This is the turning body of a 165 mm robot wheel with its motor inside. Measured along the axle from the tyre's middle plane, it has to carry:
a 6002 bearing (32 mm outside, 9 mm wide) starting 7 mm outboard; a magnet ring 123.9 mm across, from 7 mm inboard to 13 mm outboard, which runs 0.5 mm from a fixed stator; a bonded tyre 40 mm wide, whose bore tapers from 132 mm inboard to 130.6 mm outboard; and an end plate that meets it 26 mm inboard, centred by a 123.94 mm pilot and held by six M4 screws on a 142 mm circle. A 15 mm mandrel must pass through the middle at assembly. It bears 270 N and 13 N m indoors, and 4,000 are made yearly.

With only 0.5 mm between magnets and stator, the magnet seat and bearing seat must share one axis. At 4,000 a year the hub is die cast in A380; flange face, magnet seat and bearing seat are then turned in one chucking.

- The 124 mm bore takes both the magnet ring and the end plate's pilot. It ends in a shoulder 13 mm outboard, which sets the ring's depth.
- The drum's wall is about 3.4 to 4 mm. Its taper is the casting draft and also the tyre's seat.
- A flange of 152 mm diameter and 6 mm thickness holds the six M4 threads and stops the tyre's inboard side.
- The outer web is 3 mm thick and carries the bearing in a boss bored to 31.98 mm, a press fit for the ring that turns.
- A lip outboard holds the bearing but leaves the centre open, so the mandrel can guide the hub on against the magnets' pull.

CAD program (FreeCAD, mm):

```python
"""Hub."""

import math
import FreeCAD as App
import Part
from FreeCAD import Vector


def bearing(radius, angle):
    """A place (x, y) at that radius, by its angle from -y toward +x."""
    return (radius * math.sin(math.radians(angle)), -radius * math.cos(math.radians(angle)))


def rod(d, z0, z1, at=(0, 0)):
    x, y = at
    return Part.makeCylinder(d / 2, z1 - z0, Vector(x, y, z0))


def turned(profile):
    """Revolves (radius, z) corners about z."""
    points = [Vector(r, 0, z) for r, z in profile]
    section = Part.Face(Part.makePolygon(points + points[:1]))
    return section.revolve(Vector(0, 0, 0), Vector(0, 0, 1), 360)


TYRE_HALF = 20
DRUM_R = 66
DRUM_DRAFT = 0.7
HUB_BORE_R = 62
FLANGE_R = 76
FLANGE_Z = -26
HUB_SCREWS = [bearing(71, 30 + 60 * k) for k in range(6)]
BEARING_OD = 32
BEARING_W = 9
BEARING_Z = (-27, 7)
BEARING_SEAT = (BEARING_OD - 0.02) / 2
STACK = (-7, 13)


def hub_cuts():
    """The two turned contours: flange face with the magnet ring's seat, and the bearing seat."""
    seat, z = BEARING_SEAT, BEARING_Z[1]
    return ([(FLANGE_R + 1, FLANGE_Z), (HUB_BORE_R + 0.5, FLANGE_Z), (HUB_BORE_R, FLANGE_Z + 0.5), (HUB_BORE_R, STACK[1]), (HUB_BORE_R - 3, STACK[1])],
            [(seat + 1, z - 0.5), (seat, z + 0.5), (seat, z + BEARING_W), (seat - 3, z + BEARING_W)])


def hub_casting():
    seat, z, h = BEARING_SEAT, BEARING_Z[1], TYRE_HALF
    # open in the middle, for the mandrel and for pushing the axle out
    return turned([(seat - 2.9, h), (seat - 2.5, z + 8.5), (seat - 0.8, z + 8.5), (seat - 0.4, z), (seat + 3.5, z), (seat + 4, h - 4.5), (seat + 5.5, h - 3),
                   (HUB_BORE_R - 3, h - 3), (HUB_BORE_R - 1.5, h - 4.5), (HUB_BORE_R - 0.4, FLANGE_Z - 0.5), (FLANGE_R, FLANGE_Z - 0.5), (FLANGE_R - 0.3, -h),
                   (DRUM_R, -h), (DRUM_R - DRUM_DRAFT, h - 1), (DRUM_R - DRUM_DRAFT - 1, h)])


hub = hub_casting()
for cut in hub_cuts():
    hub = hub.cut(turned([*cut, (cut[-1][0], cut[0][1] - 2), (cut[0][0], cut[0][1] - 2)]))
for at in HUB_SCREWS:
    hub = hub.cut(rod(4, FLANGE_Z, -TYRE_HALF, at))

result = hub.removeSplitter()
Part.show(result)
```
